- Carries the electrical contacts in the middle of a robot grapple, and is the end stop of its latch. 8 a year.
- Datum: the latch frame's deck, z = 0, on the grapple's axis. Sizes in mm.
- Frame: a round collar Ø65.9 rises from the deck to z = 16. The deck can be tapped at radius 39, at 30°, 150° and 270°. At 270° a cable slot starts at radius 46.5.
- Latch: a bronze hub Ø16 comes up the axis and stops at z = 19.5, with up to 3,750 N.
- Contact boss: foot Ø52, underside at z = 28, held by three M3 screws at radius 22.5 in the same three directions. Its leads leave downward.
- Claws swing in at 90°, 210° and 330°.
- A nylon duct stands on top at 270°, z = 29, and shares that fixing.
- A switch 8 × 6 × 3 is glued underneath at 150°, radius 18.

Leads and claws need the space between the fixing points, so the piece is a three-legged star. It is milled from 7075 plate: top and outline first, then hollowed from below.

The legs are 14 mm wide and meet in rounded corners 8.9 mm from the axis, which just covers the latch's Ø16 hub. The middle spans z = 19.5 to 29, less a 1 mm recess that centres the boss. If each leg takes a third of 3,750 N at radius 39, bending at the hub's edge is 1,250 × 31 / (14 × 8.5² / 6) = 230 MPa, which 7075 bears.

Beyond radius 33 the legs run down to the deck as feet. Their inner faces fit round the frame's collar and centre the star. They end at radius 45, short of the cable slot.

One M4 screw holds each foot. Two heads are sunk 5 mm; the third hole is plain, since its screw also holds the duct. Three M3 threads take the boss's screws.

CAD program (CadQuery, mm):

```python
"""Contact spider. The latch frame's deck, z = 0 in the brief, is z = 148 here."""

import math
import cadquery as cq


def polar(radius, angle):
    return radius * math.cos(math.radians(angle)), radius * math.sin(math.radians(angle))


CLEAR = {3: 3.4, 4: 4.5, 5: 5.5, 6: 6.6, 8: 9.0}
HEAD = {3: 5.5, 4: 7.0, 5: 8.5, 6: 10.0, 8: 13.0}
BODY_END = 148
GUIDES = (30, 150, 270)
KNEE = (56, 156)
PAST_CENTRE = 1
CARRIER_SHUT = KNEE[1] + PAST_CENTRE
CARRIER_TOP = 10.5
SPIDER_Z, SPIDER_R, LEG_R, LEG_W = (CARRIER_SHUT + CARRIER_TOP, 177), 45, 33, 14
LEG_HOLES = [polar(39, guide) for guide in GUIDES]
LEG_SEAT_Z = 172
BOSS_NECK_R = 26
BOSS_Z = (176, 182, 196)
INSERT_HOLES = [polar(22.5, guide) for guide in GUIDES]

# Each leg gives two corners at its tip and one where it meets the next leg
tip_radius = math.hypot(SPIDER_R, LEG_W / 2)
tip_angle = math.degrees(math.atan2(LEG_W / 2, SPIDER_R))
crotch_radius = LEG_W / 2 / math.sin(math.radians(60))
plan = []
for guide in GUIDES:
    plan += [
        polar(tip_radius, guide - tip_angle),
        polar(tip_radius, guide + tip_angle),
        polar(crotch_radius, guide + 60),
    ]

part = (
    cq.Workplane("XY", origin=(0, 0, BODY_END))
    .polyline(plan)
    .close()
    .extrude(SPIDER_Z[1] - BODY_END)
)
part = (
    part.edges("|Z")
    .filter(lambda e: math.hypot(e.Center().x, e.Center().y) < LEG_R)
    .fillet(5.5)
)
part = (
    part.edges("|Z")
    .filter(lambda e: math.hypot(e.Center().x, e.Center().y) > LEG_R)
    .fillet(2)
)

# Room for the carrier between the legs
part = part.cut(
    cq.Workplane("XY", origin=(0, 0, BODY_END))
    .circle(LEG_R)
    .extrude(SPIDER_Z[0] - BODY_END)
)

# Boss recess, leg screws and insert holes, all from the top
result = (
    part.faces(">Z")
    .workplane(origin=(0, 0, SPIDER_Z[1]))
    .circle(BOSS_NECK_R + 0.1)
    .cutBlind(BOSS_Z[0] - SPIDER_Z[1])
    .pushPoints(LEG_HOLES[:2])
    .cboreHole(CLEAR[4], HEAD[4] + 1, SPIDER_Z[1] - LEG_SEAT_Z)
    .pushPoints(LEG_HOLES[2:])
    .hole(CLEAR[4])
    .pushPoints(INSERT_HOLES)
    .hole(3)
)
```
